On top of a robot's head a plate, 1,500 a year, carries the cable entry and the tool's connections; from the lift shaft's axis it rests on stays with M4 nuts at (±29, 118) and (±29, 275), and at (0, 275) it takes an M32 riser with a Ø47 shoulder, a 10 mm threaded stub and a nut 4 mm high and 36 across flats. The riser holds a conduit that tugs sideways 95 mm above the plate. It must also hold three M12 air unions that reach 16 mm below its top, an M12 button that reaches 18 mm, a 15-pin D-sub socket and an M4 earth stud, while a motor between y 149 and 189 stands only 14 mm below that top.

The conduit's tug bends the plate round the riser, so I choose 3 mm mild steel, about three times as stiff as aluminium of the same thickness. The riser stands between the two rear screws, close to the stays that carry the load on. Plate and nut together take 7 mm of its 10 mm stub.

The motor decides where the deep fittings go. The unions sit ahead of it, at y 118 and 136, and the button behind it at y 199. The D-sub socket is shallow, so it may lie partly over the motor, turned lengthwise.

The outline is 74 × 197 mm with 16 mm corners. The larger openings are laser cut in one flat blank, with the finer holes for the socket and the earth stud drilled. It is powder coated, but the earth point is masked to stay bare, and the riser's nut has teeth that cut through the coat.

The model, in CadQuery:

```python
"""Port panel."""

import cadquery as cq

ARM_2 = 275
CLEAR = {3: 3.4, 4: 4.5, 5: 5.5, 6: 6.6, 8: 9}
GLAND_THREAD = 32
PANEL_W = 74
PANEL_Y = (104, 301)
PANEL_R = 16
PANEL_T = 3
PANEL_EARTH = (10, 192)
AIR_PORTS, SIGNAL_PORT, BUTTON = [(-11, 118), (11, 118), (12, 136)], (-14, 144), (-14, 199)
SUB_PITCH, SUB_CUT, SUB_HOLE = 25, (20, 11), 3.2  # D-sub, shell size E
STUD_D = 4
STAY_HOLES = (48.5, 29)
FRONT_STAY_Y = 89


def pairs(*points):
    return [(s * x, y) for x, y in points for s in (1, -1)]


PANEL_FRONT, PANEL_REAR = pairs((STAY_HOLES[1], FRONT_STAY_Y + STAY_HOLES[1])), pairs((STAY_HOLES[1], ARM_2))


def pad(w, y0, y1, radius, thickness):
    return (
        cq.Workplane("XY")
        .center(0, (y0 + y1) / 2)
        .rect(w, y1 - y0)
        .extrude(thickness)
        .edges("|Z")
        .fillet(radius)
    )


def panel(sheet, thickness, rounds, sub):
    """A sheet with round holes, given as {diameter: places}, and a D-sub cut-out."""
    for d, places in rounds.items():
        sheet = sheet.cut(cq.Workplane("XY").pushPoints(places).circle(d / 2).extrude(thickness))
    cutout = cq.Workplane(sub).rect(*SUB_CUT).extrude(thickness).edges("|Z").fillet(2)
    screws = cq.Workplane(sub).rarray(SUB_PITCH, 1, 2, 1).circle(SUB_HOLE / 2).extrude(thickness)
    return sheet.cut(cutout).cut(screws)


SIGNAL = cq.Plane(origin=(*SIGNAL_PORT, 0), xDir=(0, 1, 0), normal=(0, 0, 1))

rounds = {CLEAR[4]: PANEL_FRONT + PANEL_REAR, 12.4: AIR_PORTS + [BUTTON], GLAND_THREAD + 0.4: [(0, ARM_2)], STUD_D: [PANEL_EARTH]}

result = panel(pad(PANEL_W, *PANEL_Y, PANEL_R, PANEL_T), PANEL_T, rounds, SIGNAL)
```
